Datum: floor under the craft's centre; x right, y to the nose, z up; mm.
- Job: middle of a folding quadcopter's body. 100,000 a year; dry, 0–40 °C.
- Belly: meets at z=13. Screws from below at (±13.4,30.5), joint z=22.5, and (±22.6,−48.7), joint z=13.
- Top shell: meets at z=30; half-width 30.9 at y=29, 22 at y=19, 16 at y=−54. Its bosses end at z=36.4 at (±13,74.6), (±23.8,54.5), (±4.6,−48).
- Front arms: 5.6 journals at (±23.5,36), undersides z=30.2. They swing from 28° ahead of abeam to 84° behind; the open stop takes 205 N, 7.8 from the pivot.
- Upper bearing plates: screws at (±17.6,23.9), (±18,48.3), z=36.4.
- Battery: 28 wide, y=−55 to 25, top z=25.5, slides out rearward.
- Main board: z=33, screws (±12.2,44), (±12.2,8), (±6.5,−22.5).
- Satellite board: z=38.2, screws (±12,−32.5).
- Camera bracket: hangs at (±11,56.7). Its seats are open at the top; the frame keeps the 5.6 pivots down in them, at x=±9.1, y=66, tops z=19.1.
- Front hinge cams: each has a 3 wide ear that points inboard, to 7.9 from the pivot; the frame keeps it from turning.
- Battery plug: drops into the belly at (3,27); the frame keeps its waist down, top z=19.1.
- Video module: under the front deck window, sockets at y=47.7. It needs air through the wall ahead; its microSD card comes out through the right wall at y=42.2, z=12.3.
- Video antenna: 3 across, lies along x at y=70, z=32.3.
- Tail lamps: 3 mm LEDs, lie along y at x=±11.4, z=32.2.
- Folded rear motors: 18.4 across at (±30,41), up to z=28.55.

Almost everything hangs from one level, so the frame is a 1.2 mm deck, from z = 28.8 to 30, with walls below and posts above. It is injection moulded in ABS, which takes tapping screws directly.

The folded rear motors reach in to x = 20.8. The front hull is therefore only 19 mm to each side at the seam, and the deck overhangs it out to the shell's rim. The deck's underside clears the motors by 0.25 mm.

Each front pivot has a 5.8 mm bore, a 9.8 mm collar and two stops. At mid-height, 205 N would bend the 2.4 × 6 mm open stop to 205 × 2.5 / 14.4 = 36 MPa, near ABS's strength. The stop therefore runs into the shell's screw well behind it.

Ribs under the deck guide the battery's top. The shell's screws sit in 5.8 mm wells whose mouths locate its bosses. Windows in the deck pass the wires. Walls, posts and ribs all taper along z, so the mould opens straight.

The part in CadQuery (millimetres):

```python
"""Frame."""

import cadquery as cq
from math import copysign, radians, tan

WALL, THIN, RIB = 1.2, 1.1, 1.0  # deck and rear walls, front hull, ribs
DRAFT, RIB_DRAFT = 1.5, 0.7
BOSS_D, PILOT_D, CLEAR_D = 3.7, 1.3, 2.0  # for 1.7 mm tapping screws
WELL_D, HEAD_ROOM_D, SPIGOT, GRIP = 5.8, 3.6, 0.6, 1.3  # a sunk screw seat, in which the boss finds its place
SEAM_Z = 13.0
DECK_Z = 30.0
UNDER_DECK = DECK_Z - WALL
RIM = [(0, 80.3, 150), (16.5, 79.6, 3), (27.9, 69.8, 4), (30.9, 29.2, 2.5), (22.1, 18.8, 1.5), (21.3, -10, 300), (16, -54.4, 2.5), (0, -55.2, 90)]
TAIL_Y = RIM[-2][1]
SHELL_SCREWS, SHELL_JOINT = [(13, 74.6), (23.8, 54.5), (4.6, -48)], 36.4
LAMP_X, LAMP_W, LAMP_TOP, LAMP_Z = 11.4, 5.2, 36.0, 32.2
LAMP_LED_Y = -47.9
HULL = [(19, 52, 5), (19, -48, 8), (16.2, -54.7, 2.5), (0, -55.5, 90)]  # at the seam
HULL_STEP = -18.0
SHOULDER = [(19.5, -18.2, 0), (31.1, -30.5, 5), (28.2, -52.4, 5), (0, -54.8, 0)]
SHOULDER_EDGE, SHOULDER_TOP, SHOULDER_CHAMFER = 22.5, 26.0, 3.0
PANEL, PANEL_DEPTH = [(16, -22, 0), (26.4, -32.9, 1.5), (23.6, -48.4, 1), (16, -48.4, 0)], 0.7
BELLY_SCREWS = [((13.4, 30.5), 22.5), ((22.6, -48.7), SEAM_Z)]  # place, height of the joint
DECK_WINDOWS = [(0, -5, 14, 18), (0, 16, 14, 12), (0, 39.8, 18.4, 20.6)]  # x, y, width, length; the front one lies over the video module's sockets
REAR_WIRE_HOLE, SERVO_HOLE, CAMERA_HOLE = (14.6, -25, 6, 9), (20, 66, 6.5, 5), (-12.5, 65, 4.6, 6)  # the last two pass a JST SH plug
GILL = (2.0, 10.0)
GILL_PITCH = 6.0
GILL_COUNT = 5
ROOT_W = 10.5
OFFSET = 3.0
ARM_SEAM = 1.1
JOURNAL_D = 5.6
PLAY = 0.2
COLLAR_D = 9.8
EAR_W = 3.0
EAR_REACH = 7.9
EAR_GUIDE = (1.6, 3.6)
PLATE_Z = 6.2
PLATE_REACH, PLATE_SPREAD, PLATE_ANGLE = 13.5, 65, 151  # two screws, spread to each side of this direction
STOP_W, STOP_H, OPEN_STOP_X, FOLDED_STOP_X = 2.4, 5.0, 7.8, 12.0


class Arm:
    def __init__(self, pivot, heading, hand, fold):
        self.pivot = pivot  # under the root
        self.heading = heading
        self.hand = hand  # 1 as drawn, -1 mirrored
        self.fold = fold

    def at(self, x=0.0, y=0.0, turn=0.0):
        root = cq.Location(self.pivot, (0, 0, 1), self.heading)
        return root * cq.Location((x, self.hand * y, 0), (0, 0, 1), self.hand * turn)


FRONT_X, FRONT_Y, FRONT_Z, FRONT_ANGLE, FRONT_FOLD = 23.5, 36.0, DECK_Z + PLAY, 28, 112
FRONT_RIGHT = Arm((FRONT_X, FRONT_Y, FRONT_Z), FRONT_ANGLE, 1, FRONT_FOLD)
FRONT_LEFT = Arm((-FRONT_X, FRONT_Y, FRONT_Z), 180 - FRONT_ANGLE, -1, FRONT_FOLD)
FRONT = [FRONT_RIGHT, FRONT_LEFT]
BATTERY, BATTERY_SEAM, BATTERY_AT, BAY_PLAY = (28.0, 80.0, 18.0), 8.0, (0, -15, 7.5), 0.25
POWER_X = 3.0
POWER = (7.6, 7.0, 4.6)
BAY_HALF = BATTERY[0] / 2 + BAY_PLAY
BAY_ROOF = BATTERY_AT[2] + BATTERY[2] + BAY_PLAY
BAY_END, RAIL_X = BATTERY_AT[1] + BATTERY[1] / 2, 11.0
POWER_Z = BATTERY_AT[2] + BATTERY_SEAM + POWER[2] / 2
TILT_AT = (0, 66, 16.3)
TRUNNION_D = 5.6
YOKE_GAP = 8.4
YOKE_SCREW = (11, -9.3)
MAIN_AT = (0, 11, 33)
MAIN_SCREWS = [(12.2, 44), (12.2, 8), (6.5, -22.5)]
GPS_AT = (0, -32.5, 38.2)
GPS_SCREW_X = 12.0
VIDEO_AT = (0, 42.2, 10.6)
DIPOLE_AT, DIPOLE_L, DIPOLE_D = (-2, 70, DECK_Z + 2.3), 12.5, 3.0  # a quarter wave at 5.8 GHz to each side
CARD_SLOT = (13.0, 7.0)  # lets a fingertip push the microSD card, which ends level with the hull


def lean(height, draft=DRAFT):
    return abs(height) * tan(radians(draft))


def pairs(*places):
    """Each place with its mirror image."""
    return [(side * x, *rest) for x, *rest in places for side in (1, -1)]


def whole(half):
    """A symmetric outline from its right half."""
    return half + [(-x, y, r) for x, y, r in reversed(half) if x]


def outline(corners, inset=0.0):
    """A face through corners (x, y, radius), listed clockwise, and drawn in by inset."""
    points, moved = [cq.Vector(x, y, 0) for x, y, _ in corners], []
    for k, (point, (_, _, radius)) in enumerate(zip(points, corners)):
        before, after = (point - points[k - 1]).normalized(), (points[(k + 1) % len(points)] - point).normalized()
        inward = cq.Vector(before.y + after.y, -before.x - after.x, 0) * (1 / (1 + before.dot(after)))
        moved.append((point + inward * inset, radius and max(radius + copysign(1, before.cross(after).z) * inset, 0.5)))
    face = cq.Face.makeFromWires(cq.Wire.makePolygon([point for point, _ in reversed(moved)], close=True))
    for point, radius in moved:
        if radius:
            corner = min(face.Vertices(), key=lambda vertex: (vertex.Center() - point).Length)
            face = face.fillet2D(radius, [corner])
    return face


def stack(*levels):
    """A solid with straight flanks through faces, each given as (z, face)."""
    wires = [face.outerWire().moved(cq.Location((0, 0, z))) for z, face in levels]
    return cq.Workplane(obj=cq.Solid.makeLoft(wires, True))


def slab(face, z, height):
    """A face extruded upwards from z."""
    return cq.Workplane(obj=cq.Solid.extrudeLinear(face.moved(cq.Location((0, 0, z))), cq.Vector(0, 0, height)))


def turned(*profile):
    """A solid about z from the points (radius, z) of its flank."""
    points = [(0, profile[0][1]), *profile, (0, profile[-1][1])]
    return cq.Workplane("XZ").polyline(points).close().revolve(360, (0, 0, 0), (0, 1, 0))


def rib(width, length, root, tip):
    """A drafted block along z, width by length at its tip."""
    grown = 2 * lean(tip - root, RIB_DRAFT)
    return (
        cq.Workplane(origin=(0, 0, root))
        .rect(width + grown, length + grown)
        .workplane(offset=tip - root)
        .rect(width, length)
        .loft(ruled=True)
    )


def post(diameter, root, tip):
    return turned((diameter / 2 + lean(tip - root, RIB_DRAFT), root), (diameter / 2, tip))


def pilot(mouth, floor):
    """The cored hole for a tapping screw, with its lead-in."""
    taper = lean((floor - mouth) / 2, RIB_DRAFT)
    return turned((PILOT_D / 2 + 0.25, mouth), (PILOT_D / 2 + taper, mouth + copysign(0.25, floor - mouth)), (PILOT_D / 2 - taper, floor))


def screw_seat(face, joint):
    """Counterbore, clearance hole and the recess for the boss, of a screw that goes in from below."""
    head, seat, recess = HEAD_ROOM_D / 2, joint - GRIP, BOSS_D / 2 + 0.1
    mouth = [(recess, joint), (recess, joint + SPIGOT - 0.3), (recess + 0.3, joint + SPIGOT)]
    return turned((head + lean(seat - face, RIB_DRAFT), face), (head, seat), (CLEAR_D / 2, seat), (CLEAR_D / 2, joint), *mouth)


def copies(solid, places):
    """The solid at each of the places, which are points or locations."""
    return cq.Workplane().pushPoints(places).eachpoint(lambda place: solid.val().moved(place)).combine()


def rim(inset=0.0):
    return outline(whole(RIM), inset)


def soften(solid, radius, *levels):
    """Rounds the level edges of a solid."""
    return solid.edges().filter(lambda edge: any(abs(edge.Center().z - z) < 0.001 for z in levels)).fillet(radius)


def pivot_seat(arm, root=-WALL / 2):
    """Thrust collar, both hard stops, the guides of the cam's ear and the bosses of the pivot plate, on the shelf under an arm."""
    guides = [
        arm.at(turn=PLATE_ANGLE) * cq.Location((EAR_REACH + 0.1 - EAR_GUIDE[0] / 2, side * (EAR_W + PLAY + EAR_GUIDE[1]) / 2, 0))
        for side in (1, -1)
    ]
    screws = plate_screws(arm)
    stand_off = lean(STOP_H - ARM_SEAM, RIB_DRAFT)
    open_stop = arm.at(OPEN_STOP_X, OFFSET + ROOT_W / 2 + stand_off + 3)  # leans on the screw well behind it
    folded_stop = arm.at(turn=-arm.fold) * cq.Location((FOLDED_STOP_X, arm.hand * (OFFSET - ROOT_W / 2 - stand_off - 1.7), 0))  # leans on the plate's boss
    return (
        copies(post(COLLAR_D, -WALL / 2, 0), [arm.at()])
        .union(copies(rib(*EAR_GUIDE, root, PLATE_Z - 0.5), guides))
        .union(copies(post(BOSS_D, root, PLATE_Z), screws))
        .union(copies(rib(6, 1.6, root, PLATE_Z - 0.5), [screw * cq.Location((-3, 0, 0)) for screw in screws]))
        .union(copies(rib(STOP_W, 6, -WALL / 2, STOP_H), [open_stop]))
        .union(copies(rib(STOP_W, 3.4, -WALL / 2, STOP_H), [folded_stop]))
    )


def plate_screws(arm):
    return [arm.at(turn=PLATE_ANGLE + side * PLATE_SPREAD) * cq.Location((PLATE_REACH, 0, 0)) for side in (1, -1)]


def shoulders(inset=0.0):
    return outline(whole(SHOULDER), inset)


def tail_band(inset, z):
    """The body's flank between the rear shoulders and the deck, at height z."""
    front = HULL_STEP - inset + lean(z - SEAM_Z, 1) * (-1 if inset else 1)
    ahead = outline(whole([(40, front + 110, 0), (40, front, 0)]))
    return rim(inset - lean(DECK_Z - z, 1)).cut(ahead).Faces()[0]


fore_hull = whole([HULL[0], (HULL[0][0], HULL_STEP - 3, 0)])
hull_lean = lean(UNDER_DECK - SEAM_Z, RIB_DRAFT)
frame = stack((SEAM_Z, outline(fore_hull)), (UNDER_DECK, outline(fore_hull, -hull_lean)))
frame = frame.union(stack((SEAM_Z, tail_band(0, SEAM_Z)), (DECK_Z, tail_band(0, DECK_Z))))

block = stack((SEAM_Z, shoulders()), (SHOULDER_EDGE, shoulders(lean(SHOULDER_EDGE - SEAM_Z))), (SHOULDER_TOP, shoulders(SHOULDER_CHAMFER)))
panel = slab(outline(PANEL), SHOULDER_TOP - PANEL_DEPTH, 2)
wings = soften(block, 1.5, SHOULDER_EDGE, SHOULDER_TOP).cut(panel).cut(panel.mirror("YZ"))
frame = frame.union(wings).union(slab(rim(), UNDER_DECK, WALL))

# hollow from below
fore_room = whole([HULL[0], (HULL[0][0], HULL_STEP - 6, 0)])
frame = frame.cut(stack((SEAM_Z, outline(fore_room, THIN)), (UNDER_DECK, outline(fore_room, THIN + hull_lean))))
frame = frame.cut(stack((SEAM_Z, tail_band(WALL, SEAM_Z)), (UNDER_DECK, tail_band(WALL, UNDER_DECK))))
wing_roof = SHOULDER_TOP - PANEL_DEPTH - WALL
frame = frame.cut(
    stack((SEAM_Z, shoulders(WALL)), (SHOULDER_EDGE - 0.5, shoulders(WALL + lean(SHOULDER_EDGE - SEAM_Z))), (wing_roof, shoulders(SHOULDER_CHAMFER)))
)
bay_mouth = rib(2 * BAY_HALF, 7, SEAM_Z - 1, BAY_ROOF).translate((0, TAIL_Y, 0))
card_opening = cq.Workplane(origin=(HULL[0][0], VIDEO_AT[1], SEAM_Z)).box(4, *CARD_SLOT).edges("|X").fillet(3)
frame = frame.cut(bay_mouth).cut(card_opening)
gills = [(GILL_PITCH * (k - (GILL_COUNT - 1) / 2), HULL[0][1]) for k in range(GILL_COUNT)]
frame = frame.cut(copies(rib(GILL[0], 4, SEAM_Z - 1, SEAM_Z + GILL[1]), gills))

# under the deck: battery rails, belly bosses, keepers for the plug and the camera's seats
frame = frame.union(copies(rib(RIB, BATTERY[1] - 2, UNDER_DECK + 0.3, BAY_ROOF), pairs((RAIL_X - 1, BATTERY_AT[1] + 0.4))))
for (place, joint), roof in zip(BELLY_SCREWS, (UNDER_DECK, wing_roof)):
    frame = frame.union(copies(post(BOSS_D, roof + 0.1, joint), pairs(place)))
    frame = frame.cut(copies(pilot(joint, roof - 0.2), pairs(place)))
ties = copies(  # ties the rear bosses to the wall
    rib(WALL, 2.4, wing_roof + 0.1, SEAM_Z + SPIGOT + 0.2),
    pairs((BELLY_SCREWS[1][0][0], BELLY_SCREWS[1][0][1] - 2.3)),
)
frame = frame.union(ties.intersect(block.translate((0, 0.4, 0))))
frame = frame.union(copies(rib(POWER[0] - 2.6, RIB, UNDER_DECK + 0.3, POWER_Z + POWER[2] / 2 - 0.9), [(POWER_X, BAY_END + 2)]))
frame = frame.union(
    copies(rib(RIB, TRUNNION_D - 0.4, UNDER_DECK + 0.3, TILT_AT[2] + TRUNNION_D / 2 + 0.1), pairs((YOKE_GAP + 0.7, TILT_AT[1])))
)

# on the deck: pivots, screw wells, board posts, cradles for the lamps and the dipole
for arm in FRONT:
    frame = (
        frame.union(pivot_seat(arm))
        .cut(cq.Workplane(origin=arm.pivot).cylinder(4, (JOURNAL_D + PLAY) / 2))
        .cut(copies(pilot(PLATE_Z, 0), plate_screws(arm)))
    )

wells = pairs(*SHELL_SCREWS)
frame = frame.union(copies(post(WELL_D, DECK_Z - 0.3, SHELL_JOINT + SPIGOT), wells))
frame = frame.cut(copies(screw_seat(UNDER_DECK, SHELL_JOINT), wells))

main_posts = pairs(*MAIN_SCREWS)
frame = frame.union(copies(post(BOSS_D, DECK_Z - 0.3, MAIN_AT[2]), main_posts))
frame = frame.cut(copies(pilot(MAIN_AT[2], UNDER_DECK - 0.1), main_posts))

dipole_cradles = [(DIPOLE_AT[0] + share * DIPOLE_L, DIPOLE_AT[1]) for share in (0.2, 0.7)]
dipole = cq.Workplane("YZ", origin=(0, 0, DIPOLE_AT[2])).cylinder(2, DIPOLE_D / 2 + 0.03)
frame = frame.union(copies(rib(WALL, DIPOLE_D + 2, DECK_Z - 0.3, DIPOLE_AT[2]), dipole_cradles))
frame = frame.cut(copies(dipole, dipole_cradles))

gps_posts = pairs((GPS_SCREW_X, GPS_AT[1]))
frame = frame.union(copies(post(BOSS_D, DECK_Z - 0.3, GPS_AT[2]), gps_posts))
frame = frame.cut(copies(pilot(GPS_AT[2], DECK_Z + 1), gps_posts))

lamp_cradles = pairs((LAMP_X, LAMP_LED_Y - 1.7))
lamp = cq.Workplane("XZ", origin=(0, 0, LAMP_Z)).cylinder(2, 1.53)
frame = frame.union(copies(rib(5, WALL, DECK_Z - 0.3, LAMP_Z), lamp_cradles))
frame = frame.cut(copies(lamp, lamp_cradles))

# the wall between the tail lamps
frame = frame.union(copies(rib(2 * LAMP_X - LAMP_W - 0.4, WALL, DECK_Z - 0.3, LAMP_TOP), [(0, TAIL_Y + WALL / 2 + 0.1)]))
# keeps the top shell's waist in line
frame = frame.union(copies(rib(2.2, RIB, DECK_Z - 0.3, DECK_Z + 1.5), pairs((19.1, 2))))

for x, y, width, length in [*DECK_WINDOWS, *pairs(REAR_WIRE_HOLE), SERVO_HOLE, CAMERA_HOLE]:
    window = cq.Workplane(origin=(x, y, UNDER_DECK)).box(width, length, WALL, centered=(True, True, False))
    frame = frame.cut(window.edges("|Z").fillet(1.2))
yoke_holes = (
    cq.Workplane(origin=(0, 0, UNDER_DECK))
    .pushPoints(pairs((YOKE_SCREW[0], TILT_AT[1] + YOKE_SCREW[1])))
    .circle(CLEAR_D / 2)
    .extrude(WALL)
)
frame = frame.cut(yoke_holes)

result = frame
```
